The tether's bulkhead socket needs a removable, watertight seat on top of a round junction pot. The pot is 62 across outside with a 48 bore, and its rim has eight M3 threads, 8 deep, on radius 27.5 at every 45°. The socket has an M16 × 1.5 stem 23 long. It seals with a 22 mm head on the outside, and a nut 24 across flats and 8 thick goes on from inside over an earth tag of radius 11. Sea water presses with 1.0 MPa, 1.5 in test, and the tether's plug is pushed in and pulled off by hand. 60 a year.

Water pushes the lid onto the pot with 1.5 × π × 24² = 2.7 kN in test, so the rim carries the load and the eight screws only deal with handling. A flange 66 across and 5 thick lies on the rim. Below it a spigot 7 long enters the 48 bore and carries one 2 mm O-ring. The screw holes stand outside this seal, so they need no sealing of their own.

Flange and spigot together give the M16 × 1.5 thread 12 mm of length, which steadies the socket against the plug. The stem still reaches 11 beyond, enough for the tag and the nut. The flat top seals under the socket's head, and the flat underside takes the tag.

It is turned from aluminium 6061-T6 bar and drilled, then anodised against sea water. The underside is masked to 24 across round the thread, because the anodic film insulates and the tag must earth the lid on bare metal. This spot lies inside the seal and stays dry.

CAD program (CadQuery, mm):

```python
"""Pot lid."""

import cadquery as cq

CLEAR = {2: 2.4, 3: 3.4, 4: 4.5, 5: 5.5, 6: 6.6, 8: 9}
GROOVE = {1.5: (1.2, 2), 2: (1.6, 2.7), 3: (2.4, 4), 5.3: (4.25, 6.3)}  # O-ring cord: depth and width for 20% squeeze
SLIP = 0.05

POT_BORE_R = 24
LID_R = 33
LID = 5
LID_SCREW_R = 27.5
SOCKET_THREAD = (16, 1.5)

depth, width = GROOVE[2]
spigot_r = POT_BORE_R - SLIP

LID_SECTION = [
    (SOCKET_THREAD[0] / 2, -7),
    (spigot_r - 0.8, -7),
    (spigot_r, -7 + 0.8),
    (spigot_r, -2 - width),
    (POT_BORE_R - depth, -2 - width),
    (POT_BORE_R - depth, -2),
    (spigot_r, -2),
    (spigot_r, 0),
    (LID_R - 0.3, 0),
    (LID_R, 0.3),
    (LID_R, LID - 0.8),
    (LID_R - 0.8, LID),
    (SOCKET_THREAD[0] / 2, LID),
]

result = (
    cq.Workplane("XZ")
    .polyline(LID_SECTION)
    .close()
    .revolve(360, (0, 0, 0), (0, 1, 0))
    .faces(">Z")
    .workplane(origin=(0, 0, LID))
    .polarArray(LID_SCREW_R, 0, 360, 8)
    .hole(CLEAR[3])
)
```
